- Joins a robot leg's turning root hub to the two sheet cheeks that hold the hip. Datum: the hub's outer face and axis.
- Hub: a 31.98 mm bore, and four M2 threads on a 36 mm circle at 45° to the hip's axis. A fixed cap lies 2 mm below the face.
- Drive: a 6 mm shaft ending 7.5 mm above the face. Its 2 mm key has round ends, is 8 mm long, ends 1 mm short of the shaft's end and reaches 3.8 mm from the axis.
- Cheeks: 20 mm wide, inner faces 10.5 mm to each side of the axis. Each has two M2.5 holes at ±6.5 mm, 6.8 mm above the face. One also has a 2.5 mm dowel hole between them, and its foot ends 4 mm above the face.
- A cable rises beside the hub at a radius of 17 to 20 mm, at right angles to the hip's axis.
- Loads: 3 N m from the shaft and 3.5 N m from the hip.
- The leg must unscrew from outside. Six a year.

Four arms, 10 mm wide and 4 mm thick, reach out at 45° to the hub's screws. A full disc would cover the cable; between the arms it rises freely. The countersunk heads lie just beyond the cheeks' edges, so a driver reaches them with the cheeks in place.

On the arms stands a block, 20 × 21 mm and 5.5 mm high. Its two sides take the cheeks' M2.5 threads. The dowel's seat is reamed through the cheek itself while that cheek's foot rests on the cross, so foot, dowel and screws share the hip's torque.

A 31.94 mm pilot centres the cross in the hub and stays 0.5 mm off the cap. The shaft drives through a broached keyway: 3 N m puts about 900 N on the flat part of the key's side, 0.95 × 6 mm, or 160 MPa. That is why I mill the cross from 7075. Inside corners have a 2.6 mm radius for the end mill.

CAD program (CadQuery, mm):

```python
"""Hip cross. z is the hub's axis, with the hub's outer face at z = 81 (HUB_TO); y runs along the hip's axis."""

import math
import cadquery as cq

SHAFT_D = 6
KEY_W = 2
KEY_TOP = 3.8
ROOT_BEARING = (25, 32, 4)  # 6705: bore, outside, width
HUB_TO = 81
HUB_CIRCLE = 36
PILOT_PLAY = 0.04
SEAT_PRESS = 0.02
LEAD_IN = 0.3
CROSS_R, CROSS_ARM, CROSS_T = 21, 10, 4
CROSS_PILOT_L = 1.5
CROSS_FILLET = 2.6  # inside corners take the end mill
CROSS_TOP = HUB_TO + CROSS_T
BLOCK_X, BLOCK_H = 10, 5.5
CHEEK_SCREW_X, CHEEK_SCREW_Z = 6.5, CROSS_TOP + 2.8
DOWEL_D = 2.5
GEAR_ARM_Y = 10.5
PITCH = {1.6: 0.35, 2: 0.4, 2.5: 0.45, 3: 0.5, 6: 1}
CLEARANCE = {2: 2.2, 2.5: 2.7, 3: 3.4, 6: 6.6}
SUNK_HEAD = 2.24  # ISO 10642, times the thread
DRILL_POINT = 0.3  # times the drill
DOWN = (0, 0, -1)
STANDING = (True, True, False)


def polar(r, angle, *rest):
    return (r * math.cos(math.radians(angle)), r * math.sin(math.radians(angle)), *rest)


def quarters(first=45):
    return [first + 90 * k for k in range(4)]


def bolt_circle(d, z, along=DOWN, angles=quarters()):
    return [(polar(d / 2, a, z), along) for a in angles]


def tapped(spots, size, thread):
    return dict(spots=spots, d=round(size - PITCH[size], 2), depth=thread + 2 * PITCH[size], tap=size, tap_depth=thread)


def sunk(spots, size, depth):
    return dict(spots=spots, d=CLEARANCE[size], depth=depth, countersink=round(SUNK_HEAD * size, 2))


def mouth(spot):
    """The place of a screw in that hole: z points out of it."""
    return cq.Plane(origin=spot[0], normal=tuple(-c for c in spot[1])).location


CHEEK_SPOTS = [((x, side * GEAR_ARM_Y, CHEEK_SCREW_Z), (0, -side, 0)) for side in (-1, 1) for x in (-CHEEK_SCREW_X, CHEEK_SCREW_X)]
CROSS_HOLES = [
    sunk(bolt_circle(HUB_CIRCLE, CROSS_TOP), 2, CROSS_T + 0.5),
    tapped(CHEEK_SPOTS, 2.5, 6.5),
    dict(spots=[((0, -GEAR_ARM_Y, CHEEK_SCREW_Z), (0, 1, 0))], d=DOWEL_D - 0.2, depth=4.5, ream=DOWEL_D - SEAT_PRESS / 2),
]


def shaft_end(d, z, way):
    """A chamfered end of a shaft at z; way is the direction in which the shaft goes on."""
    return [(d / 2 - LEAD_IN, z), (d / 2, z + way * LEAD_IN)]


def bore_end(d, z, way):
    return [(d / 2 + LEAD_IN, z), (d / 2, z + way * LEAD_IN)]


SEAT_R = (ROOT_BEARING[1] - SEAT_PRESS) / 2  # N7
CROSS_ENVELOPE = [*shaft_end(2 * SEAT_R - PILOT_PLAY, HUB_TO - CROSS_PILOT_L, 1), (SEAT_R - PILOT_PLAY / 2, HUB_TO), (CROSS_R + 1, HUB_TO), (CROSS_R + 1, CROSS_TOP + BLOCK_H)]
CROSS_BORE = SHAFT_D + 0.02
KEYWAY_TOP = KEY_TOP + 0.2


def turned(*outline):
    """Revolves an outline of (radius, z) about z."""
    return cq.Workplane("XZ").polyline(outline).close().revolve(360, (0, 0, 0), (0, 1, 0))


def drilled(body, spots, d, depth, tap=0, tap_depth=0, countersink=0, ream=0):  # spots: (mouth, direction)
    """Cuts holes, with their drill points, threads and countersinks."""
    r = (ream or d) / 2
    if tap:
        top = [(tap / 2, 0), (tap / 2, -tap_depth), (r, -tap_depth)]
    elif countersink:
        top = [(countersink / 2, 0), (r, r - countersink / 2)]
    else:
        top = [(r, 0)]
    tool = turned((0, 0), *top, (r, -depth), (0, -depth - DRILL_POINT * d)).val()
    for spot in spots:
        body = body.cut(tool.moved(mouth(spot)))
    return body


def cross_plate():
    height = CROSS_PILOT_L + CROSS_T
    base = cq.Workplane("XY", origin=(0, 0, HUB_TO - CROSS_PILOT_L))
    plate = base.box(2 * BLOCK_X, 2 * GEAR_ARM_Y, height, centered=STANDING)
    for angle in (45, -45):
        arm = base.box(2 * CROSS_R + 2, CROSS_ARM, height, centered=STANDING)
        plate = plate.union(arm.rotate((0, 0, 0), (0, 0, 1), angle))
    plate = plate.intersect(base.circle(CROSS_R).extrude(height))
    # the inside corners lie at the block, the others at the rim
    return (
        plate.edges("|Z")
        .filter(lambda e: math.hypot(e.Center().x, e.Center().y) < CROSS_R - 1)
        .fillet(CROSS_FILLET)
    )


def make_hip_cross():
    top = cq.Workplane("XY", origin=(0, 0, CROSS_TOP))
    cross = cross_plate().union(top.box(2 * BLOCK_X, 2 * GEAR_ARM_Y, BLOCK_H, centered=STANDING))
    cross = cross.intersect(
        turned(*CROSS_ENVELOPE, (CROSS_BORE / 2, CROSS_TOP + BLOCK_H), *bore_end(CROSS_BORE, HUB_TO - CROSS_PILOT_L, 1)[::-1])
    )
    # keyway DIN 6885, 2 wide
    cross = cross.cut(top.center(KEYWAY_TOP / 2, 0).box(KEYWAY_TOP, KEY_W, 4 * BLOCK_H))
    for hole in CROSS_HOLES:
        cross = drilled(cross, **hole)
    return cross


result = make_hip_cross()
```
